At the end of a parts washer's spout, this part shapes the stream that flushes grease and grit away. It screws onto an M10 x 1 male thread 12 mm long, at the end of a pipe 450 mm long with a 7 mm bore. The pump gives 1.8 m of head at no flow and 20 L/min at no head, and the outlet is about 0.2 m above the liquid. At least 3 L/min of filtered, water-based detergent must come out, faster than from the bare pipe. Hands and workpieces knock against it. Quantity: 20,000 a year.

The bore is a trade between flow and speed. A plain 7 mm opening would pass about 5.7 L/min at 2.5 m/s. At 5.5 mm, with pipe friction counted, I get about 4.9 L/min at 3.4 m/s: well over the minimum, a livelier jet, and still a wide passage for stray grit. Both figures are to be tested.

It is turned from free-cutting C360 brass, which drills and taps quickly and stands up to detergent, and then chrome plated. The thread runs 14 mm deep for the pipe's 12 mm, and the tapping drill goes on to 17 mm so the tap has room. The drill's own point leads into the jet bore, which is about 16 mm long, nearly three diameters.

Outside it is 14 mm in diameter and 34 mm long, leaving 2 mm of wall over the thread. The last 16 mm taper to 8 mm, so the tip gets into corners of the work.

CAD program (CadQuery, mm):

```python
"""Nozzle."""

from math import radians, tan
import cadquery as cq

NOZZLE_D, NOZZLE_L, NOZZLE_CONE, NOZZLE_TIP, JET = 14, 34, 16, 8, 5.5
NOZZLE_THREAD = 10
NOZZLE_PITCH = 1
NOZZLE_TAP = 14
NOZZLE_DEPTH = 17

bore, core = NOZZLE_THREAD / 2, (NOZZLE_THREAD - NOZZLE_PITCH) / 2
nozzle = (
    cq.Workplane("XZ")
    .polyline([
        (bore, 0),
        (NOZZLE_D / 2, 0),
        (NOZZLE_D / 2, NOZZLE_CONE - NOZZLE_L),
        (NOZZLE_TIP / 2, -NOZZLE_L),
        (JET / 2, -NOZZLE_L),
        (JET / 2, -NOZZLE_DEPTH - (core - JET / 2) / tan(radians(59))),
        (core, -NOZZLE_DEPTH),
        (core, -NOZZLE_TAP),
        (bore, -NOZZLE_TAP),
    ])
    .close()
    .revolve(360, (0, 0, 0), (0, 1, 0))
)

result = nozzle
```
